A robot's fixed arm bolts to the end of a steel stub, a 40 x 40 x 4 square tube that points sideways. Design the plate welded on that end. Datum: the tube's axis.

The arm is an 8 mm aluminium plate that lies flat on yours. It has four M6 clearance holes on a 22 mm square and two 6.1 mm holes 27 above and below the axis, for 6 mm dowels that are pressed into your plate; its screws are M6 x 16. It brings 68 N m about the tube's axis when someone leans on the tray.

A plastic arm cover is held to your plate by one M4 x 12 screw. This comes from behind, pointing forward, 60 above the axis and 4 inboard of the arm's plate, and passes through 4 mm of cover onto a face 28 behind the axis. The cover leaves 37 of room ahead of the axis and 33 behind. Left and right arms should share one part. Yearly need: 240.

The moment acts in the plate's own plane, so the dowels should take it and the screws only clamp. At 54 apart they see 68/0.054 = 1260 N each, or 45 MPa in shear.

Plate 8 thick gives the M6 x 16 screws 8 of thread after the arm's 8. It also lets an M4 thread run into the plate's edge with 2 of steel on either side. The body is 56 x 68, which puts the dowels outside the tube and the M6 holes within its bore.

For the cover's screw, an ear 20 wide rises at the back edge to 70 above the axis, with a thread 10 deep. The outline is laser-cut from S235. Threads and dowel holes are finished after welding, because the heat would pull them out of place. The dowel holes are reamed to 5.99, so that they grip m6 dowels. Turned over, the same flat plate serves the other arm.

The part in CadQuery (millimetres):

```python
"""Shoulder plate. Its ear reaches up behind, to the arm cover's screw. Drawn flat, with the tube's axis as z; x points back and y up."""

import cadquery as cq

PITCH = {3: 0.5, 4: 0.7, 5: 0.8, 6: 1, 8: 1.25}
SHOULDER_SCREW_Z, SHOULDER_EAR_W = 950, 20  # the cover screw's height above the floor, from which ROOT_Z, the tube's axis, is measured too; the ear's width
ROOT_Z, ROOT_W, ROOT_H, ROOT_SCREWS, ROOT_DOWELS = 890, 56, 68, 22, 54
FOOT_T = 8
CORE_THREAD = 10
DOWEL_D = 6


def rounded_plate(corners, thickness):
    """A plate through (x, y, radius) corners."""
    body = cq.Workplane("XY").polyline([corner[:2] for corner in corners]).close().extrude(thickness)
    for x, y, radius in corners:
        body = body.edges(cq.selectors.NearestToPointSelector((x, y, thickness / 2))).fillet(radius)
    return body


def blind_thread(origin, size, depth):
    """The room of a blind tapped hole going in along -x, with its drill's point."""
    r, tip = (size - PITCH[size]) / 2, depth + 4 * PITCH[size]
    return (
        cq.Workplane("XY", origin=origin)
        .polyline([(0, 0), (0, size / 2), (-depth, size / 2), (-depth, r), (0.6 * r - tip, r), (-tip, 0)])
        .close()
        .revolve(360, (0, 0, 0), (1, 0, 0))
    )


PLATE_EAR = (ROOT_W / 2, SHOULDER_SCREW_Z - ROOT_Z, FOOT_T / 2)

x, y, top = ROOT_W / 2, ROOT_H / 2, PLATE_EAR[1] + 10
plate = (
    rounded_plate([(-x, -y, 8), (x, -y, 8), (x, top, 3), (x - SHOULDER_EAR_W, top, 8), (x - SHOULDER_EAR_W, y, 4), (-x, y, 8)], FOOT_T)
    .faces(">Z")
    .workplane(origin=(0, 0, 0))
    .rarray(ROOT_SCREWS, ROOT_SCREWS, 2, 2)
    .hole(6)
    .pushPoints([(0, ROOT_DOWELS / 2), (0, -ROOT_DOWELS / 2)])
    .hole(DOWEL_D)
    .cut(blind_thread(PLATE_EAR, 4, CORE_THREAD))
)

result = plate
```
